We need the lid over a firefighting drone's batteries. Datum: centre of the deck's top face, +y to the rear, +x right as seen from the front. The packs fill x ±163, y ±108 and, with strap buckles, 109 mm of height; their sockets stand in a row at y = 156.

The lid's rim presses on a foam seal, 3.3 mm above the deck. The seal line is an eight-sided loop through (±197, ±143) and (±128, ±186), except that on the right it bulges to x = 213 between y = ±90. The foam reaches 2 mm outside this line and 7 mm inside it. An antenna foot starts at x = 220. The antenna's head, on a mast above the foot at y = 38, starts at x = 214, 209 to 225 mm above the deck.

Two hinges at the rear and two snap latches at the front sit at x = ±94. They take 3 mm rivets: ±13 mm from each hinge's middle and 13 mm up the wall, ±11 mm and 15 mm up for the latches. A stay cord is riveted to the left wall at y = -62, 22 mm up. It opens 100° by hand. The seal pushes back with about 55 N. Sun, rain, -10 to 45 °C. 500 a year.

A large, lightly loaded shell at 500 a year suits vacuum forming over a one-sided tool; an injection mould this size would be hard to pay back. ASA stands sun and rain without paint.

The walls are 2 mm. They lean in 4° for the first 56 mm, which gives the hinges and latches flat faces near the rim, then about 15° up to the roof. Both slopes let the shell leave its tool. The lid is 148 mm high, so even the floor of the roof's channel stays well above the buckles. That channel, about 13 mm deep, runs fore and aft and stiffens the thin roof.

On the right a blister follows the seal's bulge and stops 10 mm short of the antenna foot. Its side stands 3 mm inside the seal line, at x = 210 at the rim. On the line itself, the blister's rim would pass the antenna's head with only 1 mm to spare when the lid is about 55° open, which a formed shell's scatter and the hinges' play can use up. At x = 210 it has 4 mm, and the lip still lands on the foam, which starts at x = 206 there. Outer edges are rounded to 6 mm and inner ones to 4, which keeps the wall even and the sheet from tearing thin at the creases. The bare edge of the wall is the sealing lip. Nine 3.1 mm holes take the rivets.

The model, in CadQuery:

```python
"""Canopy. z = 0 is its rim, 3.3 mm above the deck's top face; x and y are the brief's."""

import math
import cadquery as cq

BACK = (0, 1, 0)
SIDES = (1, -1)


def sin(degrees):
    return math.sin(math.radians(degrees))


def cos(degrees):
    return math.cos(math.radians(degrees))


def all_round(quarter):
    """A whole outline from its first quarter, which runs from the x axis toward the y axis."""
    half = quarter + [(-x, y) for x, y in reversed(quarter)]
    return half + [(x, -y) for x, y in reversed(half)]


SMALL_RIVET_HOLE = 3.1
BODY_Y = 186
CANOPY_T, CANOPY_EDGE_R, CANOPY_LEAN, CANOPY_CREASE, CANOPY_H = 2, 6, 4, 56, 148
CANOPY_RIM = all_round([(197, 143), (128, BODY_Y)])
CANOPY_STEPS = [(0, 0), (CANOPY_CREASE, CANOPY_CREASE * sin(CANOPY_LEAN) / cos(CANOPY_LEAN)), (CANOPY_H + 10, 32)]  # height, and how far the wall has come in
ROOF = [(112, CANOPY_H), (230, 108)]
CHANNEL = [(24, 97), (78, 161)]
CHANNEL_FLOOR = [(138, 135), (185, 105)]  # the channel drops toward each end
BLISTER_Y, BLISTER = 90, [(210, 0), (207.5, 44), (195, 98), (160, 122)]  # passes the antenna's head by 4 mm as the lid opens
CANOPY_FIT_X = 94
CATCH_RIVETS = (-11, 11)
CATCH_RIVET_Z = 15
STAY_Y = -62
STAY_UP = 22
LEAF_HOLES = [(s * 13, 13) for s in SIDES]


def shifted(points, by, closed=True):
    """The same line of straights, moved to its left."""
    ends = [cq.Vector(x, y, 0) for x, y in points]
    ways = [(b - a).normalized() for a, b in zip(ends, ends[1:] + ends[:closed])]
    pairs = zip([ways[-1 if closed else 0], *ways], [*ways, ways[-1]])
    return [(p + cq.Vector(-u.y - v.y, u.x + v.x, 0) * (by / (1 + u.dot(v)))).toTuple()[:2] for p, (u, v) in zip(ends, pairs)]


def prism(points, plane, half):
    """Extrudes an outline to the same distance on both sides of its plane."""
    return cq.Workplane(plane).workplane(offset=-half).polyline(points).close().extrude(2 * half)


def tapered(points, steps):
    """A solid with flat sides, from an outline and (height, how far the sides have come in)."""
    wires = [cq.Wire.makePolygon([cq.Vector(x, y, z) for x, y in shifted(points, step)], close=True) for z, step in steps]
    return cq.Workplane(obj=cq.Solid.makeLoft(wires, True))


def canopy_form(inset):
    """The canopy's faceted outside, or what lies a wall's thickness within it."""
    def across(half, far):
        line = shifted([(-x, z) for x, z in reversed(half)] + half, -inset, closed=False)
        return line + [(line[-1][0], far), (line[0][0], far)]

    line = shifted(BLISTER, inset, closed=False)
    plan = [(150, -BLISTER_Y - 38), (230, 8 - BLISTER_Y), (230, BLISTER_Y - 8), (150, BLISTER_Y + 38)]
    lean = CANOPY_H * sin(CANOPY_LEAN) / cos(CANOPY_LEAN)
    blister = prism([(line[0][0], 0), *line[1:], (line[-1][0], 0)], "XZ", BLISTER_Y + 40).intersect(
        tapered(shifted(plan, inset), [(0, 0), (CANOPY_H, lean)])
    )
    channel = prism(across(CHANNEL, 200), "XZ", 200).intersect(prism(across(CHANNEL_FLOOR, 200), "YZ", 200))
    return (
        tapered(CANOPY_RIM, [(z, step + inset) for z, step in CANOPY_STEPS])
        .cut(prism(across(ROOF, 200), "XZ", 200))
        .cut(channel)
        .union(blister)
        .edges()
        .filter(lambda e: e.Center().z > 1)
        .fillet(CANOPY_EDGE_R - inset)
    )


def canopy_wall(end):
    """The outside of the canopy's rear (1) or front (-1) wall: y runs up it from the rim, z out of it."""
    return cq.Plane(origin=(0, end * BODY_Y, 0), xDir=(-end, 0, 0), normal=(0, end * cos(CANOPY_LEAN), sin(CANOPY_LEAN)))


def stay_seat():
    """The outside of the canopy's left wall, at the stay's rivet."""
    return cq.Plane(
        origin=(STAY_UP * sin(CANOPY_LEAN) - CANOPY_RIM[0][0], STAY_Y, STAY_UP * cos(CANOPY_LEAN)),
        xDir=BACK,
        normal=(-cos(CANOPY_LEAN), 0, sin(CANOPY_LEAN)),
    )


def rivet_holes(wall, points):
    return cq.Workplane(wall).workplane(offset=0.5).pushPoints(points).circle(SMALL_RIVET_HOLE / 2).extrude(-4)


places = {1: LEAF_HOLES, -1: [(x, CATCH_RIVET_Z) for x in CATCH_RIVETS]}

canopy = canopy_form(0).cut(canopy_form(CANOPY_T))
for end in SIDES:
    canopy = canopy.cut(rivet_holes(canopy_wall(end), [(s * CANOPY_FIT_X + x, y) for s in SIDES for x, y in places[end]]))
canopy = canopy.cut(rivet_holes(stay_seat(), [(0, 0)]))

result = canopy
```
